Twelve motor cables, in a bundle about 60 mm across, run up through a fixed steel tube in the middle of a robot's turning axis. The turret twists them by up to half a turn each way, two shifts a day, and they rub along the tube. Design what lies between cables and steel.

Datum is the tube's top face. The tube has a plain 110 mm bore and is 221 mm long, open at both ends. Round its top the turret's deck turns, with a 126 mm hole; the deck's upper face lies 2 mm above the datum. The part is put in from above, and it must not turn or sink. The cables leave at both ends and may lean against either mouth.

It is dry inside, at 5 to 40 °C. There is no load but the cables' own. We build 300 robots a year.

The cables need a smooth, slippery wall and no edge anywhere. Acetal gives that without grease, and it turns cleanly from tube.

The bore is 100 mm, which leaves about 20 mm round the bundle, and the wall is 5 mm. The outside is 110.08 mm, so at 20 °C the liner presses lightly into the steel. In the cold that does not keep it from turning with the cables. Acetal shrinks by about 0.0001 of its size per degree more than steel, which at 5 °C makes 110 x 0.0001 x 15 = 0.165 mm: the press is gone below about 13 °C, and at 5 °C the liner is 0.085 mm loose. So it has a blind hole in its outside, 4 mm across, 2.5 mm deep and flat at the bottom, 217 mm below the datum. An M4 set screw, 12 mm long with a 2.5 mm dog point, stands 2 mm into the hole. It goes in from the side, between two screws of the flange at the tube's foot, which is 160 mm across and 8 mm thick. The tube's designer is asked for a 4.5 mm hole there, halfway up the rim, with an M4 thread over its last 12 mm before the bore. The liner goes in from a freezer, loose enough to be turned until the two holes meet, and the screw follows once it is warm. It is set with thread lock, as it does not reach the bottom of the hole and so is tightened against nothing.

At the top a collar, 114 mm across and 5 mm high, rests on the tube's end and keeps the liner from sinking. It clears the turning deck by 6 mm all round. At the bottom the liner stands 4 mm out of the tube, so the steel edge is covered there too. That makes it 230 mm long.

Both mouths flare from 100 to 106 mm over the last 8 mm, so a leaning cable bends over a slope. The slope is 21 degrees, and a cable that leans further lies on the corner where it meets the end face. Left sharp, that corner would be an edge for the cables to rub on, so at both mouths it is rounded to 2 mm. A cable that leans less lies on the corner where the bore meets the slope. At 159 degrees it is blunt, but it would still be an edge, so at both mouths it is rounded to 20 mm.

The part in CadQuery (millimetres):

```python
"""Sleeve liner. z points up, and the tube's top face, the datum, lies at z = 213."""

import cadquery as cq

LEAD_IN = 0.5

PEDESTAL_UNDER = 245
DECK_TOP = 460
SLEEVE_FLANGE, SLEEVE_TOP, SLEEVE_BORE = 8, DECK_TOP - 2 - PEDESTAL_UNDER, 110

BOTTOM, TOP = -SLEEVE_FLANGE - 4, SLEEVE_TOP + 5
BODY_RADIUS, COLLAR_RADIUS = (SLEEVE_BORE + 0.08) / 2, (SLEEVE_BORE + 4) / 2
BORE_RADIUS, MOUTH_RADIUS = 50, 53
# A set screw in the tube's flange stands in this hole and keeps the liner from turning: its diameter and depth, and its place halfway up the flange
LOCK_HOLE, LOCK_ORIGIN = (4, 2.5), (BODY_RADIUS, 0, -SLEEVE_FLANGE / 2)

# The (radius, z) of the liner, up the outside and down the bore
liner = (
    cq.Workplane("XZ")
    .polyline([
        (BODY_RADIUS - LEAD_IN, BOTTOM),
        (BODY_RADIUS, BOTTOM + LEAD_IN),
        (BODY_RADIUS, SLEEVE_TOP),
        (COLLAR_RADIUS - LEAD_IN, SLEEVE_TOP),
        (COLLAR_RADIUS, SLEEVE_TOP + LEAD_IN),
        (COLLAR_RADIUS, TOP - LEAD_IN),
        (COLLAR_RADIUS - LEAD_IN, TOP),
        (MOUTH_RADIUS, TOP),
        (BORE_RADIUS, SLEEVE_TOP - 3),
        (BORE_RADIUS, BOTTOM + 8),
        (MOUTH_RADIUS, BOTTOM),
    ])
    .close()
    .revolve(360, (0, 0, 0), (0, 1, 0))
)

# The corners on which the cables may lean are rounded: to 2 at the end faces, and to 20 where the bore meets the slopes
liner = liner.edges("%CIRCLE").filter(lambda e: abs(e.radius() - MOUTH_RADIUS) < 1e-3).fillet(2)
liner = liner.edges("%CIRCLE").filter(lambda e: abs(e.radius() - BORE_RADIUS) < 1e-3).fillet(20)

lock_hole = (
    cq.Workplane("YZ", origin=LOCK_ORIGIN)
    .workplane(offset=1)
    .circle(LOCK_HOLE[0] / 2)
    .extrude(-LOCK_HOLE[1] - 1)
)

result = liner.cut(lock_hole)
```
